This part carries a servo motor on its machine and holds the front bearing. Datum: shaft axis and mounting face, with "ahead" toward the machine.

Machine: a pocket 49 wide, 47 high and 16 deep sets the gear mesh. Two M6 screws enter from above, 32 apart, 9 ahead. Four M4 screws enter from the front at (±37.5, 22.5) and (±35.5, −38.5). Nothing else may stand ahead of the mounting face.

Motor: the housing starts 10.5 behind, with a 78 H7 bore and M5 threads at (±28, ±34). That joint takes a 74 × 2 O-ring. The bearing, 47 across, lies 5 to 19 behind and is held both ways, against up to 202 N. Its 20 mm shaft circlip goes in from the front. A 17 × 30 × 7 seal lies ahead of it. The winding starts 32 behind.

Peak bearing load is 924 N. Quantity: 500 a year, no foundry.

The pocket positions the gear mesh, so the block that fills it and the bearing seat belong in one piece. The block's sides are held within 0.02 mm of their place from the spigot's axis. At the pocket's own 49 × 47 × 16, sides 0.02 mm out would make it up to 0.04 mm too big to enter, and any excess length would keep the mounting face off the machine. So the block is 48.96 × 46.96, which is 49 × 47 at most and leaves no more than 0.08 mm of play, and 15.7 long, which is 15.9 at most with a general tolerance of ±0.2 mm. With no foundry and 500 a year, it is milled and turned from 6061-T6 billet.

The bearing sits in a 46.98 mm bore against a shoulder, with a 49.5 mm circlip groove behind it. A 57 mm boss, ending 25 behind the face, leaves 3.75 mm of metal round that groove and stays clear of the winding.

The shaft circlip passes a 28.5 mm bore and is opened in a 33 mm chamber. The seal then closes the front in a seat 7.5 deep.

The M5 heads are 5 high and sink into counterbores 6 deep. The spigot is 7 long and carries the O-ring groove. The M6 threads start below counterbores of 9.5 × 4.

The part in FreeCAD (millimetres):

```python
"""Front shield. The origin lies on the shaft's axis in the mounting face; z points behind, away from the machine, and y points up."""

import math
import FreeCAD as App
import Part
from FreeCAD import Vector

BODY = 85  # across the flats
LEAD_IN = 0.5
EDGE = 0.4  # broken edges and the mouths of holes
FLANGE_H = 87
FLANGE_T = 10.5
TOP_CLIP_W, TOP_CLIP_H = 10, 14
FOOT_CLIP = 4
SCREW_SPAN_SHORT, SCREW_SPAN_LONG = 56, 68  # M5 screws into the housing: span across, span upright
COUNTERBORE_D = 9.5
FRONT_COUNTERBORE = 6
FLANGE_HOLES = [(side * x, y) for x, y in ((37.5, 22.5), (35.5, -38.5)) for side in (-1, 1)]  # M4
BLOCK_W, BLOCK_H, BLOCK_L = 48.96, 46.96, 15.7  # enters a pocket of 49 x 47 x 16 with each side 0.02 out, and stays off its floor
BLOCK_CLIP, BLOCK_EDGE = 4, 1
BLOCK_FACE_D, BLOCK_BEVEL = 56, 30  # a turned bevel takes the front corners off
BLOCK_HOLE_SPAN, BLOCK_HOLE_AT = 32, -9
BLOCK_COUNTERBORE = 4  # an M6 thread lies below it
TAP_DRILL = {3: 2.5, 4: 3.3, 5: 4.2, 6: 5}
CLEARANCE = {3: 3.4, 4: 4.5, 5: 5.5}
DRILL_POINT = 118
BLOCK_THREAD, BLOCK_DRILL = 12.5, 14.2
SPIGOT_D = 78
SPIGOT_L = 7
SPIGOT_PLAY = 0.01  # g6 in H7
O_GROOVE_D, O_GROOVE_W, O_GROOVE_FROM = 74.9, 2.65, 2
BEARING_6204 = (20, 47, 14, 28.6, 40)
FRONT_BEARING_AT = 5
FRONT_BEARING_END_AT = FRONT_BEARING_AT + BEARING_6204[2]
FRONT_SEAT_D = BEARING_6204[1] - 0.02  # K7
FRONT_BOSS_D, FRONT_BOSS_END_AT = 57, 25
FRONT_RELIEF_D, FRONT_RELIEF_L = 41, 2
NOSE_BORE = 28.5
CLIP_ROOM_D, CLIP_ROOM_AT = 33, -3  # the shaft circlip is opened here
BORE_GROOVE_D, BORE_GROOVE_W = 49.5, 1.85
SEAL_D = 30
SEAL_SEAT = 7.5


def corners(across, high):
    return [(i * across / 2, j * high / 2) for i, j in ((1, 1), (-1, 1), (-1, -1), (1, -1))]


FRONT_SCREWS = corners(SCREW_SPAN_SHORT, SCREW_SPAN_LONG)


def prism(outline, height):
    """A straight piece on z = 0, from the (x, y) points of its outline."""
    points = [Vector(x, y, 0) for x, y in outline]
    return Part.Face(Part.makePolygon(points + points[:1])).extrude(Vector(0, 0, height))


def turned(section):
    """A round piece about the z axis, from (radius, z) points."""
    points = [Vector(radius, 0, z) for radius, z in section]
    return Part.Face(Part.makePolygon(points + points[:1])).revolve(Vector(0, 0, 0), Vector(0, 0, 1), 360)


def tapped_hole(size, thread, drill):
    """A blind tapped hole from z = 0 downward: its thread, the drilled end and the drill's point."""
    core = TAP_DRILL[size] / 2
    return turned([(0, 0), (size / 2, 0), (size / 2, -thread), (core, -thread), (core, -drill), (0, -drill - core / math.tan(math.radians(DRILL_POINT / 2)))])


def flange_outline():
    x, y = BODY / 2, FLANGE_H / 2
    right = [(x - FOOT_CLIP, -y), (x, FOOT_CLIP - y), (x, y - TOP_CLIP_H), (x - TOP_CLIP_W, y)]
    return right + [(-u, v) for u, v in reversed(right)]


def block_outline():
    x, y = BLOCK_W / 2, BLOCK_H / 2
    right = [(x - BLOCK_CLIP, -y), (x, BLOCK_CLIP - y), (x, y - BLOCK_CLIP), (x - BLOCK_CLIP, y)]
    return right + [(-u, v) for u, v in reversed(right)]


def spigot_section(shoulder, way):
    """A shield's spigot with its O-ring groove, from the shoulder to the end face."""
    r, floor = (SPIGOT_D - SPIGOT_PLAY) / 2, O_GROOVE_D / 2
    steps = [(r, 0), (r, O_GROOVE_FROM), (floor, O_GROOVE_FROM), (floor, O_GROOVE_FROM + O_GROOVE_W), (r, O_GROOVE_FROM + O_GROOVE_W), (r, SPIGOT_L - LEAD_IN), (r - LEAD_IN, SPIGOT_L)]
    return [(radius, shoulder + way * z) for radius, z in steps]


def front_shield_bore():
    """(radius, z) along the front shield's bore, from the block's face."""
    seal, nose, seat, groove = SEAL_D / 2, NOSE_BORE / 2, FRONT_SEAT_D / 2, BORE_GROOVE_D / 2
    relief, clip = FRONT_BEARING_AT - FRONT_RELIEF_L, FRONT_BEARING_END_AT + BORE_GROOVE_W
    return [(seal + EDGE, -BLOCK_L), (seal, 1 - BLOCK_L), (seal, SEAL_SEAT - BLOCK_L), (nose, SEAL_SEAT - BLOCK_L), (nose, CLIP_ROOM_AT),
            (CLIP_ROOM_D / 2, CLIP_ROOM_AT), (CLIP_ROOM_D / 2, relief), (FRONT_RELIEF_D / 2, relief),
            (FRONT_RELIEF_D / 2, FRONT_BEARING_AT), (seat, FRONT_BEARING_AT), (seat, FRONT_BEARING_END_AT), (groove, FRONT_BEARING_END_AT), (groove, clip), (seat, clip),
            (seat, FRONT_BOSS_END_AT - LEAD_IN), (seat + LEAD_IN, FRONT_BOSS_END_AT)]


boss, reach = FRONT_BOSS_D / 2, BLOCK_FACE_D / 4

block = prism(block_outline(), -BLOCK_L)
block = block.makeChamfer(BLOCK_EDGE, [e for e in block.Edges if e.CenterOfMass.z < -BLOCK_L + 0.01])
block = block.cut(turned([(BLOCK_FACE_D / 2, -BLOCK_L), (BLOCK_FACE_D / 2 + reach, -BLOCK_L), (BLOCK_FACE_D / 2 + reach, reach * math.tan(math.radians(BLOCK_BEVEL)) - BLOCK_L)]))

flange = prism(flange_outline(), FLANGE_T)
flange = flange.makeChamfer(EDGE, [e for e in flange.Edges if e.CenterOfMass.z < 0.01])

spigot = turned([(0, FLANGE_T), *spigot_section(FLANGE_T, 1), (boss, FLANGE_T + SPIGOT_L), (boss, FRONT_BOSS_END_AT - LEAD_IN), (boss - LEAD_IN, FRONT_BOSS_END_AT), (0, FRONT_BOSS_END_AT)])
shield = flange.fuse(block).fuse(spigot).removeSplitter()
shield = shield.cut(turned([(0, -BLOCK_L), *front_shield_bore(), (0, FRONT_BOSS_END_AT)]))

counterbore, clearance = COUNTERBORE_D / 2, CLEARANCE[5] / 2
screw_hole = turned([(0, 0), (counterbore + EDGE, 0), (counterbore, EDGE), (counterbore, FRONT_COUNTERBORE), (clearance, FRONT_COUNTERBORE), (clearance, FLANGE_T), (0, FLANGE_T)])
for x, y in FRONT_SCREWS:
    shield = shield.cut(screw_hole.translated(Vector(x, y, 0)))

flange_hole = turned([(0, 0), (2 + 2 * EDGE, 0), (2, 2 * EDGE), (2, FLANGE_T), (0, FLANGE_T)])
for x, y in FLANGE_HOLES:
    shield = shield.cut(flange_hole.translated(Vector(x, y, 0)))

hole = tapped_hole(6, BLOCK_THREAD, BLOCK_DRILL)
hole = hole.fuse(turned([(0, 0), (counterbore + EDGE, 0), (counterbore, -EDGE), (counterbore, -BLOCK_COUNTERBORE), (0, -BLOCK_COUNTERBORE)]))
for side in (-1, 1):
    place = App.Placement(Vector(side * BLOCK_HOLE_SPAN / 2, BLOCK_H / 2, BLOCK_HOLE_AT), App.Rotation(Vector(1, 0, 0), -90))
    shield = shield.cut(hole.transformed(place.toMatrix()))

result = shield.removeSplitter()
Part.show(result)
```
